The fixed piston of a sealed SF6 interrupter needs a foot that centres it, holds it and takes its current. Positions count from the pole's axis, angles from the arms' direction.

- Above the foot, the lower terminal has a flat about 56 mm wide. Four M6 threads lie in it on a 49 mm radius, at ±8 and ±24 degrees. Two M6 inserts follow at ±135 degrees.
- The housing's register round it is 110 mm across. On the side away from the arms a flat wall cuts it off, 46 mm from the axis.
- Gas returns through two channels at ±90 degrees, 50 mm wide and 43.5 to 54 mm from the axis.
- The piston's tube is 48 mm across, with a 43.96 mm spigot 18 mm long.
- A moisture cartridge, 24 mm across, hangs on an M6 stud 25 mm toward the arms and 27 mm to one side.

It carries 1250 A from tube to terminal. If the drive rod jams, 5,800 N acts along the axis. 3,000 a year.

A flat plate does all of this, bolted up against the terminal with six M6 screws. It is 8 mm thick, cut from CuCr1Zr, then faced and milled. That copper keeps its hardness when hot, so the screws stay tight.

Its outline is a 109.8 mm circle with three sides cut off. The three arcs that remain centre it in the register with 0.1 mm to spare all round. The flats at ±42 mm open the way for gas from the two channels. The third, 44 mm from the axis, clears the housing's flat wall by 2 mm.

Toward the terminal, current has a path 56 mm wide: 56 × 8 = 448 mm², or 2.8 A/mm².

In a jam the four front screws take 5,800 × 34.6 / 81.2 = 2,470 N. The plate then bends beside the tube with 2,470 × 22.6 / (78 × 8² / 6) = 67 MPa.

The tube's spigot fits the 44 mm hole closely enough for an electron-beam weld, which leaves the copper hard. The plate is silvered after welding.

The part in FreeCAD (millimetres):

```python
"""Support plate."""

from math import cos, radians, sin

import FreeCAD as App
import Part
from FreeCAD import Vector

LEDGE_R = 55
FOOT_SCREW_R = 49
FOOT_SCREWS, STEADY_SCREWS = ([(FOOT_SCREW_R * cos(radians(a)), FOOT_SCREW_R * sin(radians(a))) for a in angles]
                              for angles in ((-24, -8, 8, 24), (135, 225)))
FOOT_R = LEDGE_R - 0.1
FOOT_BACK = 44
FOOT_W = 84
FOOT_T = 8
FOOT_BORE = 44
SIEVE_STUD = 6
SIEVE_AT = (25, -27)
M6_CLEAR = 6.5


def foot_outline():
    """Three arcs centre it in the housing's register; gas passes along its sides."""
    block = Part.makeBox(2 * LEDGE_R, FOOT_W, FOOT_T, Vector(-FOOT_BACK, -FOOT_W / 2, -FOOT_T))
    # The seam is turned to the back, where the flat cuts it away
    disc = Part.makeCylinder(FOOT_R, FOOT_T + 2, Vector(0, 0, -FOOT_T - 1))
    return block.common(disc.rotated(Vector(0, 0, 0), Vector(0, 0, 1), 180))


def hole(radius, x=0, y=0):
    return Part.makeCylinder(radius, FOOT_T + 2, Vector(x, y, -FOOT_T - 1))


holes = [hole(FOOT_BORE / 2)]
holes += [hole(M6_CLEAR / 2, x, y) for x, y in FOOT_SCREWS + STEADY_SCREWS]
holes.append(hole(SIEVE_STUD / 2, *SIEVE_AT))

plate = foot_outline().cut(holes).removeSplitter()

result = plate
Part.show(result)
```
